Base plate of a bonding machine; everything precise stands on it. Datum: middle of the cabinet's front edge, x right, y back.

- Room between cabinet walls: 1,296 × 1,400 mm.
- Supports: 16 level pads with M8 threads at x ±180, ±540; y 75, 465, 845, 1325.
- Gantry feet, M8: x −446, −294, 459, 531; y 107, 173, 1042, 1108. Left feet locate on 6 mm pins at x −370; y 90, 190, 1025, 1125.
- Two table rails, 760 long, centred on y 535 at x 25 and 195; M4 every 60. Three pins align one rail.
- Table cylinder, two table stops and cable clamp: M4 and M6 from above.
- Hood: M6 along all four edges.
- Cables: four 44 mm bushes and one slot, 122 × 26.
- Earth stud: M4 from below at x 460, y 1060.
- Load: 120 kg of gantry; 72 kg of loaded table, centred near y 665. Sag there under 0.05 mm.
- 60 a year.

Sag under the table sets the thickness. Its 706 N falls midway between the pad rows at y 465 and 845. For a strip 360 wide and 20 thick, the sag is 706 × 380³ / (48 × 210,000 × 240,000) = 0.016 mm. At 10 mm it would be eight times that, 0.13 mm, and too much.

Twenty millimetres also leaves room for blind M6 threads 12 deep, with their cores, so these stay closed over the electrics; of the threads, only the gantry's M8 go through.

I use S235 plate, bought ground to 21 mm. The laser cuts the outline, cable holes and slot, then both faces are finish-ground to 20, since rails and gantry feet sit straight on the top. Threads and pin holes are drilled in a jig.

The plate is 1,290 × 1,399, which leaves 3 mm to each side wall, so it rests on the pads alone. Its sixteen M8 screws are countersunk and leave the top clear. It is painted with the seats masked.

The model, in build123d:

```python
"""Deck."""

from build123d import *

UP = Vector(0, 0, 1)
DOWN = -UP
ORIGIN = (0, 0, 0)
CUT = Mode.SUBTRACT


def pair(pitch, middle=0):
    return [middle - pitch / 2, middle + pitch / 2]


def row(count, pitch, middle=0):
    return [middle + (k - (count - 1) / 2) * pitch for k in range(count)]


def grid(xs, ys, zs):
    """Every point with one of these x, y and z; each is a number or a list."""
    xs, ys, zs = (v if isinstance(v, list) else [v] for v in (xs, ys, zs))
    return [(x, y, z) for x in xs for y in ys for z in zs]


PITCH = {2: 0.4, 2.5: 0.45, 3: 0.5, 4: 0.7, 5: 0.8, 6: 1, 8: 1.25, 10: 1.5, 16: 2}  # ISO 261
CLEAR = {2: 2.4, 2.5: 2.9, 3: 3.4, 4: 4.5, 5: 5.5, 6: 6.6, 8: 9, 10: 11}  # ISO 273
LEAD_IN = 0.5
TIGHT = 0.02  # the hole of a pressed pin is reamed this much under size
DOWEL_D, DOWEL_L = 6, 16  # ISO 2338
WIDTH, DEPTH = 1300, 1400
DECK_T = 20
DECK_PLAY = 3
SKIN = 2
TUBE = 60
FRAME_X = WIDTH / 2 - SKIN
BEARER_Y = pair(380, DEPTH / 2)
DECK_BOLT_X = row(4, 360)
DECK_LUG_D = 30
DECK_BOLT_Y = [TUBE + DECK_LUG_D / 2, *[y - (TUBE + DECK_LUG_D) / 2 for y in (*BEARER_Y, DEPTH - TUBE / 2)]]
DECK_EARTH_AT = (460, 1060)
HOOD_INSET = 5
PROFILE = 40
HOOD_X, HOOD_Y = WIDTH / 2 - HOOD_INSET, DEPTH / 2 - HOOD_INSET
SILL_BOLTS, SIDE_SILL_BOLTS = row(7, 160), row(4, 320)
HG15 = dict(w=15, h=15, pitch=60, m=4, grip=9.7, block_w=34, block_l=61.4, top=28, along=26, across=26, thread=5)
CABLE_HOLE_X = 60
LEFT_X, RIGHT_X, LEFT_W, RIGHT_W = -370, 495, 180, 100
RISER_Y = [140, 1075]
POCKET_Y = pair(66)
POCKET_BOLT = 14
RISER_DOWEL_Y = pair(100)
MODULE_Y = 250
COMB_PITCH = 114
COMB_BOLTS = row(3, COMB_PITCH / 2)
Y_LOOP_X = -526
Y_COMB_Y = 930
DECK_SLOT_Y = 1010
DECK_PORTS = {"panel": (-525, 135), "y": (LEFT_X, MODULE_Y + CABLE_HOLE_X), "right": (555, 290), "air": (66, 330)}
PORT_D = 44
DECK_SLOT = (122, 26)
TABLE_X = 110
TABLE_Y = 365
SHUTTLE = 300
TABLE_RAIL_X, TABLE_RAIL_Y, TABLE_RAIL_L = pair(170), 535, 760
RUNNER_W = 40
RAIL_PIN_H = 3
CYLINDER_Y = 146
CYLINDER_L = 396
CYLINDER_FOOT_BOLTS = grid(pair(60), 26, 0)
DOG = 30
DOG_L = 40
DOG_Y = 100
DOG_X = TABLE_RAIL_X[0] - (RUNNER_W + DOG) / 2
STOP_BLOCK_BOLTS = grid(0, [46, 70], 0)


def rail_holes(guide, length, middle=0):
    return row(int((length - 20) // guide["pitch"]) + 1, guide["pitch"], middle)


def span(size):
    """A size about the origin, or from and to."""
    return sorted(size) if isinstance(size, tuple) else (-size / 2, size / 2)


def facing(point, way, along=None):
    """The place at a point whose z runs that way, and whose x runs along."""
    return Location(Plane(origin=point, z_dir=way, x_dir=along))


def patch(u, v, radius=0, mode=Mode.ADD):
    """A rectangle in the open sketch."""
    (u0, u1), (v0, v1) = span(u), span(v)
    with Locations(((u0 + u1) / 2, (v0 + v1) / 2)):
        if radius:
            RectangleRounded(u1 - u0, v1 - v0, radius, mode=mode)
        else:
            Rectangle(u1 - u0, v1 - v0, mode=mode)


def boss(d, length, points=(ORIGIN,), way=UP, mode=Mode.ADD):
    with Locations(*[facing(p, way) for p in points]):
        Cylinder(d / 2, length, align=(Align.CENTER, Align.CENTER, Align.MIN), mode=mode)


def hole(kind, d, depth, points, way):
    """Holes from these points into the piece. Threads are plain; a blind one has its core drilled three pitches further."""
    boss(d, depth, points, way, CUT)
    if kind == "blind thread":
        boss(d - PITCH[d], depth + 3 * PITCH[d], points, way, CUT)
    mouth = {"seat": LEAD_IN, "countersunk": d / 2}.get(kind)
    if mouth:
        with Locations(*[facing(p, way) for p in points]):
            Cone(d / 2 + mouth, d / 2, mouth, align=(Align.CENTER, Align.CENTER, Align.MIN), mode=CUT)


def tap(m, depth, points, way):
    hole("blind thread", m, depth, points, way)


def tap_through(m, depth, points, way):
    hole("thread", m, depth, points, way)


def dowel_hole(d, depth, points, way):
    hole("reamed", d, depth, points, way)


def dowel_seats(points, way, depth=DOWEL_L / 2 + 2):
    """Holes that the pins of gantry and table rail are pressed into."""
    dowel_hole(DOWEL_D - TIGHT, depth, points, way)


def riser_feet(x, width):
    return grid(pair(width - 2 * POCKET_BOLT, x), [y + d for y in RISER_Y for d in POCKET_Y], 0)


CYLINDER_FEET = [Pos(TABLE_X, CYLINDER_Y, 0), Pos(TABLE_X, CYLINDER_Y + CYLINDER_L, 0) * Rot(Z=180)]
TABLE_STOPS = [Pos(TABLE_X + DOG_X, TABLE_Y + DOG_Y + y, 0) * Rot(Z=turn) for y, turn in ((-DOG_L / 2, 180), (SHUTTLE + DOG_L / 2, 0))]
RAIL_PINS = grid(TABLE_X + TABLE_RAIL_X[0] + (HG15["w"] + DOWEL_D) / 2, row(3, TABLE_RAIL_L / 2 - 50, TABLE_RAIL_Y), 0)
RISER_DOWELS = grid(LEFT_X, [y + d for y in RISER_Y for d in RISER_DOWEL_Y], 0)

with BuildPart() as p:
    with BuildSketch():
        patch(2 * (FRAME_X - DECK_PLAY), (0.5, DEPTH - 0.5), 3)
        with Locations((Y_LOOP_X, DECK_SLOT_Y)):
            SlotOverall(*DECK_SLOT, mode=CUT)
        with Locations(*DECK_PORTS.values()):
            Circle(PORT_D / 2, mode=CUT)
    extrude(amount=-DECK_T)
    hole("countersunk", CLEAR[8], DECK_T, grid(DECK_BOLT_X, DECK_BOLT_Y, 0), DOWN)
    tap_through(8, DECK_T, riser_feet(LEFT_X, LEFT_W) + riser_feet(RIGHT_X, RIGHT_W), DOWN)  # eyebolts in four of these lift the deck
    dowel_seats(RISER_DOWELS, DOWN)
    dowel_seats(RAIL_PINS, DOWN, DOWEL_L - RAIL_PIN_H + 2)
    tap(6, 12, [(stop * Pos(q)).position for stop in TABLE_STOPS for q in STOP_BLOCK_BOLTS], DOWN)
    tap(6, 12, grid(SILL_BOLTS, pair(2 * HOOD_Y - PROFILE, DEPTH / 2), 0), DOWN)
    tap(6, 12, grid(pair(2 * HOOD_X - PROFILE), [DEPTH / 2 + y for y in SIDE_SILL_BOLTS], 0), DOWN)
    tap(6, 12, [(foot * Pos(q)).position for foot in CYLINDER_FEET for q in CYLINDER_FOOT_BOLTS], DOWN)
    tap(4, 12, grid([TABLE_X + x for x in TABLE_RAIL_X], rail_holes(HG15, TABLE_RAIL_L, TABLE_RAIL_Y), 0), DOWN)
    tap(4, 12, grid([Y_LOOP_X + x for x in COMB_BOLTS], Y_COMB_Y, 0), DOWN)
    tap(4, 8, [(*DECK_EARTH_AT, -DECK_T)], UP)

result = p.part
```
